A tall mast stands on the centre rail of a robot's deck frame, and a sideways push on it twists that rail; this part braces the rail against its neighbour, and 10 are needed a year. The two rails run parallel with 114 mm between their facing sides, both are 40 mm high with an 8 mm T-slot at mid-height behind 4.5 mm lips, and each has a 7 mm hole through which a hexagon key reaches the slot from the far side; a flat deck sheet lies across the tops. The loaded robot itself tips at about 95 N pushed sideways 1.18 m above the rails' centre line, so the brace sees at most about 112 N·m.

The brace has to be flush with the rails, or the deck won't lie flat. I cut it from the same kind of 40 x 40 slotted profile in 6063-T6, which also keeps the shop to one bar stock. Its section modulus is about 5.1 cm³, so 112 N·m gives 22 MPa.

Both ends are sawn square at 114 mm, because the end faces carry the moment. The core is tapped M8, 20 mm deep, at each end. A screw whose head lies in the rail's slot pulls the end face tight, and its key comes through the 7 mm hole. An M8 x 20 leaves 15.5 mm of thread in the core.

The rails' corners are rounded by 3 mm, so the end face bears only up to 17 mm above and below the screw. To keep it from levering off over that edge, the screw must hold 112 / 0.017 = 6.6 kN, which a tightened M8 does: 25 N·m gives it about 25 / (0.2 x 0.008) = 15.6 kN. That doesn't quite keep the joint closed all over. The faces touch on 453 mm² with a section modulus of 2770 mm³, so this would take 112 000 x 453 / 2770 = 18.3 kN; from about 95 N·m one edge begins to gape, and it closes again when the push ends. Brackets would do the same, but they take room beside the rails.

The model, in CadQuery:

```python
"""Cross rail. It stands on end here: its length runs along z from 0, and lies level between the rails in the robot."""

import cadquery as cq

PROFILE, SLOT, LIP, SLOT_DEPTH, SLOT_WIDE, SLOT_FLOOR, CORE = 40, 8, 4.5, 12.2, 20, 12, 6.8
HALF = PROFILE / 2
CORNER_R, VOID, VOID_R, CORNER_WALL = 3, 6.5, 1.5, 1.8
CORE_TAP = 20  # depth of the end threads
SIDE_X = 154
CROSS_RAIL_L = SIDE_X - PROFILE  # keeps the centre rail from twisting under the mast


def profile_corners():
    """The outline's corners (x, y), a face at a time."""
    under, floor = HALF - LIP, HALF - SLOT_DEPTH
    slot = [(HALF, SLOT / 2), (under, SLOT / 2), (under, SLOT_WIDE / 2), (floor + (SLOT_WIDE - SLOT_FLOOR) / 2, SLOT_WIDE / 2), (floor, SLOT_FLOOR / 2)]
    face = [(x, -y) for x, y in slot] + slot[::-1] + [(HALF, HALF)]
    return [(x * c - y * s, x * s + y * c) for c, s in ((1, 0), (0, 1), (-1, 0), (0, -1)) for x, y in face]


bar = (
    cq.Workplane("XY")
    .polyline(profile_corners())
    .close()
    .extrude(CROSS_RAIL_L)
    .edges("|Z")
    .filter(lambda e: min(abs(e.Center().x), abs(e.Center().y)) > HALF - 0.01)
    .fillet(CORNER_R)
)
bar = bar.cut(cq.Workplane("XY").circle(CORE / 2).extrude(CROSS_RAIL_L))

pitch = PROFILE - 2 * CORNER_WALL - VOID
voids = (
    cq.Workplane("XY")
    .rarray(pitch, pitch, 2, 2)
    .rect(VOID, VOID)
    .extrude(CROSS_RAIL_L)
    .edges("|Z")
    .fillet(VOID_R)
)
bar = bar.cut(voids)

for end in (0, 1):  # M8
    bar = bar.cut(cq.Workplane("XY", origin=(0, 0, end * CROSS_RAIL_L)).circle(4).extrude(CORE_TAP, both=True))

result = bar
```
